A lift column stands on a foot plate and needs stiffening against sideways sway, with one piece on each side.

Datum is the corner where the column's side meets the foot's top. The column has M5 threads, 10 mm deep, 158 and 278 mm up. The foot takes M6 screws from below, 13.5 and 31.5 mm out from the column, and they stand 12 mm above the foot. It ends 43.5 mm out. All four screws lie in one upright plane. A cover fits over the piece from above: between 58 and 68 mm up, its opening reaches 39 mm out and is 17.5 mm wide.

With one loaded arm held out, the column sways with up to 125 N m at the foot. Assume that these pieces take all of it. The number needed is 200 a year.

All the screws lie in one plane, so a flat upright plate does the job without a weld or a bend. I cut it by laser from 15 mm 6061, which leaves 2.5 mm in the cover's opening and room for M6 threads in the lower edge, 14 mm deep.

It is 41.5 mm wide at the foot, 38.5 where the cover passes, and tapers to 4 mm at 338 mm up, since the moment fades toward the top. The upper screw then sees about 125 / 0.278 = 450 N.

The M5 screws go in from the sloping side through deep counterbores, which leave 4 mm under the heads. An M5 × 12 therefore reaches 8 mm into the column, and short screws serve at both heights. The piece is the same on both sides when turned round.

The part in build123d (millimetres):

```python
"""Brace. The brief's datum, where the column's side meets the foot's top, is at x = 0, z = 342."""

import math
from functools import cache
from build123d import *

PITCH = {2: 0.4, 2.5: 0.45, 3: 0.5, 4: 0.7, 5: 0.8, 6: 1, 8: 1.25}
CLEARANCE = {2: 2.4, 2.5: 2.9, 3: 3.4, 4: 4.5, 5: 5.5, 6: 6.6, 8: 9}
COUNTERBORE = {2: 4.4, 2.5: 5.2, 3: 6.2, 4: 7.6, 5: 9.5, 6: 11, 8: 14}
ADD = Mode.ADD
CUT = Mode.SUBTRACT
X, Y, Z = Vector(1, 0, 0), Vector(0, 1, 0), Vector(0, 0, 1)
WAYS = {"X": X, "Y": Y, "Z": Z}


def across(axis, at):
    """The sketch plane square to an axis; its coordinates are the other two, in the order x, y, z."""
    return {"X": Plane.YZ.offset(at), "Y": Plane.XZ.offset(-at), "Z": Plane.XY.offset(at)}[axis]


def joined(corners):
    """The face inside corners given as (start, middle of the arc or None, end)."""
    edges = []
    for (a, middle, b), after in zip(corners, corners[1:] + corners[:1]):
        if (b - a).length > 1e-6:
            edges.append(Edge.make_three_point_arc(a, middle, b) if middle is not None else Edge.make_line(a, b))
        if (after[0] - b).length > 1e-6:
            edges.append(Edge.make_line(b, after[0]))
    return Face(Wire(edges))


def outline(points):
    """A face through corners (u, v) or (u, v, radius)."""
    corners = []
    for before, here, after in zip(points[-1:] + points[:-1], points, points[1:] + points[:1]):
        p, r = Vector(*here[:2]), here[2] if len(here) > 2 else 0
        a, b = (Vector(*before[:2]) - p).normalized(), (Vector(*after[:2]) - p).normalized()
        half = math.radians(a.get_angle(b)) / 2
        run = r / math.tan(half) if r > 0 else -r
        corners.append((p + a * run, p + (a + b).normalized() * (r / math.sin(half) - r) if r > 0 else None, p + b * run))
    return joined(corners)


def prism(axis, start, end, shape, mode=ADD):
    """Sketches a shape square to an axis and extrudes it from start to end."""
    with BuildSketch(across(axis, start)) as sketch:
        add(outline(shape) if isinstance(shape, list) else shape)
    extrude(sketch.sketch, amount=end - start, dir=WAYS[axis], mode=mode)


def spots(face, at, points):
    """Places for holes and screws on a face that looks along "+X", "-Z" and so on; each has its z out of the face."""
    out = WAYS[face[1]] * (1 if face[0] == "+" else -1)
    return [Plane(across(face[1], at).from_local_coords(p[:2]), z_dir=out).location for p in points]


def hole(places, profile):
    tool = Solid.revolve(Plane.XZ * outline([(0, profile[0][1]), *profile, (0, profile[-1][1])]), 360, Axis.Z)
    add([p * tool for p in places], mode=CUT)


def counterbore(places, m, seat, depth, d=None):
    d = d or COUNTERBORE[m]
    hole(places, [(d / 2, 0), (d / 2, -seat), (CLEARANCE[m] / 2, -seat), (CLEARANCE[m] / 2, -depth)])


def tap(places, m, depth):
    """A blind thread, with its core hole two pitches deeper."""
    core = round(m - PITCH[m], 1) / 2
    hole(places, [(m / 2, 0), (m / 2, -depth), (core, -depth), (core, -depth - 2 * PITCH[m])])


DECK_TOP = 327
FOOT_T = 15
FOOT_TOP = DECK_TOP + FOOT_T
COLUMN_HALF = 62.5
BRACE_T = 15
BRACE_TOP = 680
BRACE_TOE = 104
BRACE_BOLTS = (500, 620)
BRACE_FEET = (76, 94)


@cache
def make_brace():
    with BuildPart() as brace:  # its straight side is x = 0
        prism("Y", -BRACE_T / 2, BRACE_T / 2, [(0, FOOT_TOP), (BRACE_TOE - COLUMN_HALF, FOOT_TOP), (BRACE_TOE - COLUMN_HALF - 3, 400), (4, BRACE_TOP), (0, BRACE_TOP)])
        counterbore(spots("+X", 40, [(0, z) for z in BRACE_BOLTS]), 5, 36, 40)
        tap(spots("-Z", FOOT_TOP, [(x - COLUMN_HALF, 0) for x in BRACE_FEET]), 6, 14)
    return brace.part


result = make_brace()
```
